Clothes on hangers load this rail in a wardrobe 814 mm wide inside.

- Each end rests in a socket screwed to the wardrobe's side. The socket's base is 2 mm thick and its cup stands 8 mm further in.
- The cup is open at the top and shaped for an oval 30 mm high and 15 mm wide, with 0.3 mm of play in width.
- The rail is dropped in from above after the body is complete, without tools.
- It carries 20 kg spread along its length and sags less than 4 mm, also after years.
- Hangers slide along it daily, so the surface must not rust or flake.
- 1,500 a year.

The sockets fix the outline at 30 x 15 mm, which leaves the wall, length and material to settle. An aluminium 6063 tube with a 1.5 mm wall, standing upright, has a second moment of area of about 10,000 mm⁴. Under 200 N it sags 5 × 200 × 808³ / (384 × 70,000 × 10,000) = 2.0 mm, half of what is allowed, and aluminium does not creep noticeably at room temperature. The bending stress is only 200 × 808 / 8 / 667 = 30 MPa.

The socket bases stand 810 mm apart. I cut the rail to 808 mm, so it drops in with 1 mm to spare at each end and still rests on 7 mm of each cup.

It needs no holes. It is sawn from extruded tube and anodised, which gives hangers a hard surface that cannot flake like paint.

The part in CadQuery (millimetres):

```python
"""Hanging rail."""

import cadquery as cq

WIDTH = 850
BOARD = 18
INNER = WIDTH - 2 * BOARD
RAIL_W = 15
RAIL_H = 30
RAIL_L = INNER - 6
RAIL_WALL = 1.5

result = (
    cq.Workplane("XY")
    .slot2D(RAIL_H, RAIL_W)
    .slot2D(RAIL_H - 2 * RAIL_WALL, RAIL_W - 2 * RAIL_WALL)
    .extrude(RAIL_L / 2, both=True)
)
```
